In a compact servo, one gear must turn directly above the motor pinion, around the dome that covers it. Heights are in mm from this gear's underside.

- Fixed inside it: a dome of radius 2.93 up to 1.3, then a boss of radius 1.6 up to 3.9, with a 1.2 mm pin standing on top.
- The case above begins at 8.8.
- Input: 11-tooth pinion, module 0.285, shift +0.4, centres 8.55, reaching from -0.5 to 1.7.
- Output: 48-tooth wheel, module 0.285, shift -0.4, centres 8.55, from 5.9 to 8.5. That wheel is 13.9 across and overhangs this gear.
- Joined to the input pinion: a 47-tooth wheel, 14.3 across, from -1.5 to -0.5, which runs under this gear. Dome and boss are cut flat on that side, about 1.3 from this gear's axis, to let it pass.
- Joined to the output wheel: a 13-tooth pinion, 6.0 across, from 1.8 to 5.9.
- Pressure angle 20°.
- Stall torque 37 mN·m, about 1,050 rpm, damp air.

It must lift off by hand for repair. We need 50,000 a year.

The dome prevents a normal bore at wheel level, so the gear is built as a bell. A 49-tooth wheel, 1.3 mm thick, sits at the bottom. A hollow hub of radius 4.2 rises from it over the dome, with about 0.4 mm of clearance inside. The hub stops at 5.4, 0.5 below the overhanging wheel, and a 12-tooth pinion continues to 8.7.

The bore starts above the boss, at 4.0, and is 4.7 long, which steadies the gear on its thin pin. It has 0.05 of play, so the gear lifts straight off.

At stall the pinion's teeth carry 37/1.71 = 22 N. The estimated root stress of 48 MPa, to be tested, is too close to the strength of damp plain nylon, so the gear is moulded in PA6-GF30. Both rings of teeth and the bore lie in one half of the tool. Three gates are sunk in the wheel's underside.

The part in FreeCAD (millimetres):

```python
"""Second gear."""

import math
import FreeCAD as App
import Part
from FreeCAD import Vector

EDGE_R = 0.6
DECK_TOP_Z = 21.6
LEAD_IN = 0.3
INNER_R = 0.4
STAGE_1 = (0.3, 10, 47, 1.0, 0.2)
STAGE_2 = (0.285, 11, 49, 1.3, 0.18)
STAGE_3 = (0.285, 12, 48, 2.6, 0.06)
STAGE_4 = (0.38, 13, 42, 3.6, 0.04)
PRESSURE_ANGLE = 20
SHIFT = 0.4  # pinions plus, wheels minus
PINION_THINNING = 0.04  # of a module
PINION_ADDENDUM = 0.95  # leaves a third of a module at the tips
WHEEL_ADDENDUM = 0.8  # keeps the tips out of the pinions' roots; the contact ratio is 1.24 or more
ROOT_ROUND = 0.25  # of a module: the round root ends this far above the root circle
CASE_GAP = 0.3  # between a wheel and the case
WHEEL_GAP = 0.5  # between wheels that pass over each other: end play takes 0.3 of it at most, and tilt 0.12
END_PLAY = 0.1  # at each end of each gear
GATE_WELL = (1.2, 0.3)  # diameter and depth: it sinks the stub of a pin gate
SECOND_GATE_R = 5
SHORT_PIN = (1.2, 8)
BORE_PLAY = 0.05  # of each gear on its pin
PIN_BOSS_R = 1.6
DOME_R = 2.9
DOME_T = 0.9
DOME_BOSS_H = 2.6
HUB_R = 4.2
HUB_T = 1.2
FIRST_Z = DECK_TOP_Z + CASE_GAP
SECOND_Z = FIRST_Z + STAGE_1[3] + WHEEL_GAP
OUTPUT_Z = SECOND_Z + STAGE_2[3] + WHEEL_GAP
HUB_TOP_Z = OUTPUT_Z + STAGE_4[3]
THIRD_WHEEL_Z = HUB_TOP_Z + WHEEL_GAP
BEARING_Z = THIRD_WHEEL_Z + STAGE_3[3] + CASE_GAP
SECOND_TOP_Z = BEARING_Z - END_PLAY
DOME_CEILING_Z = SECOND_Z + 0.4
DOME_BOSS_Z = DOME_CEILING_Z + DOME_T + DOME_BOSS_H


def pinion_tip(stage):
    return stage[0] * (stage[1] / 2 + SHIFT + PINION_ADDENDUM)


def wheel_tip(stage):
    return stage[0] * (stage[2] / 2 - SHIFT + WHEEL_ADDENDUM)


def toothed(z, module, teeth, shift, tip, thinning, phase=0.0):
    """An involute gear's outline at height z, with round roots; a tooth points to +x, turned on by phase pitches."""
    alpha, pitch = math.radians(PRESSURE_ANGLE), module * teeth / 2
    base = pitch * math.cos(alpha)
    root = pitch + module * (shift - 1.25)
    start = max(base, root + ROOT_ROUND * module)
    involute = lambda a: math.tan(a) - a
    half = lambda r: (math.pi / 2 + 2 * shift * math.tan(alpha) - thinning) / teeth + involute(alpha) - involute(math.acos(base / max(r, base)))
    at = lambda r, a: Vector(r * math.cos(a), r * math.sin(a), z)
    step, middle = 2 * math.pi / teeth, (start + tip) / 2
    edges = []
    for k in range(teeth):
        mid = (k + phase) * step
        for points in (
            (at(start, mid - half(start)), at(middle, mid - half(middle)), at(tip, mid - half(tip))),
            (at(tip, mid - half(tip)), at(tip, mid), at(tip, mid + half(tip))),
            (at(tip, mid + half(tip)), at(middle, mid + half(middle)), at(start, mid + half(start))),
            (at(start, mid + half(start)), at(root, mid + step / 2), at(start, mid + step - half(start))),
        ):
            edges.append(Part.Arc(*points).toShape())
    return Part.Face(Part.Wire(edges))


def pinion(z, stage, mesh=0):
    """A tooth points to the mesh, which lies at that angle from +x."""
    return toothed(z, stage[0], stage[1], SHIFT, pinion_tip(stage), PINION_THINNING, phase=stage[1] * mesh / 360 % 1)


def wheel(z, stage, mesh=180):
    """A gap points to the mesh."""
    return toothed(z, stage[0], stage[2], -SHIFT, wheel_tip(stage), stage[4], phase=(stage[2] * mesh / 360 + 0.5) % 1)


def revolved(*points):
    """A half section (radius, height), turned about z."""
    corners = [Vector(r, 0, z) for r, z in points]
    half = Part.Face(Part.makePolygon(corners + corners[:1]))
    return half.revolve(Vector(0, 0, 0), Vector(0, 0, 1), 360)


def gear_bore(d, z0, z1):
    """A gear's bore, with a lead-in at each end."""
    r, c = d / 2, 0.1
    return revolved((0, z0), (r + c, z0), (r, z0 + c), (r, z1 - c), (r + c, z1), (0, z1))


hub_top, top, sleeve = HUB_TOP_Z - SECOND_Z, SECOND_TOP_Z - SECOND_Z, DOME_BOSS_Z + END_PLAY - SECOND_Z
hollow, (well_d, well_depth) = DOME_R + 0.35, GATE_WELL

gear = wheel(0, STAGE_2, mesh=0).extrude(Vector(0, 0, STAGE_2[3]))
hub = Part.makeCone(HUB_R + 0.05, HUB_R - 0.05, hub_top - STAGE_2[3], Vector(0, 0, STAGE_2[3]))
gear = gear.fuse(hub).removeSplitter()
gear = gear.makeFillet(EDGE_R, [e for e in gear.Edges if e.CenterOfMass.z > hub_top - 0.01])
gear = gear.makeFillet(INNER_R, [e for e in gear.Edges if isinstance(e.Curve, Part.Circle) and abs(e.Curve.Radius - HUB_R - 0.05) < 0.01])
gear = gear.fuse(pinion(hub_top, STAGE_3).extrude(Vector(0, 0, top - hub_top))).removeSplitter()
gear = gear.cut(revolved((0, 0), (hollow + 0.1, 0), (hollow, hub_top - HUB_T - LEAD_IN), (hollow - LEAD_IN, hub_top - HUB_T),
                         (PIN_BOSS_R, hub_top - HUB_T), (PIN_BOSS_R, sleeve), (0, sleeve)))  # the hub covers the dome
gear = gear.cut(gear_bore(SHORT_PIN[0] + BORE_PLAY, sleeve, top))
for k in range(3):
    well = Part.makeCone(well_d / 2, well_d / 2 - 0.1, well_depth, Vector(SECOND_GATE_R, 0, 0))
    gear = gear.cut(well.rotated(Vector(0, 0, 0), Vector(0, 0, 1), 120 * k))

result = gear
Part.show(result)
```
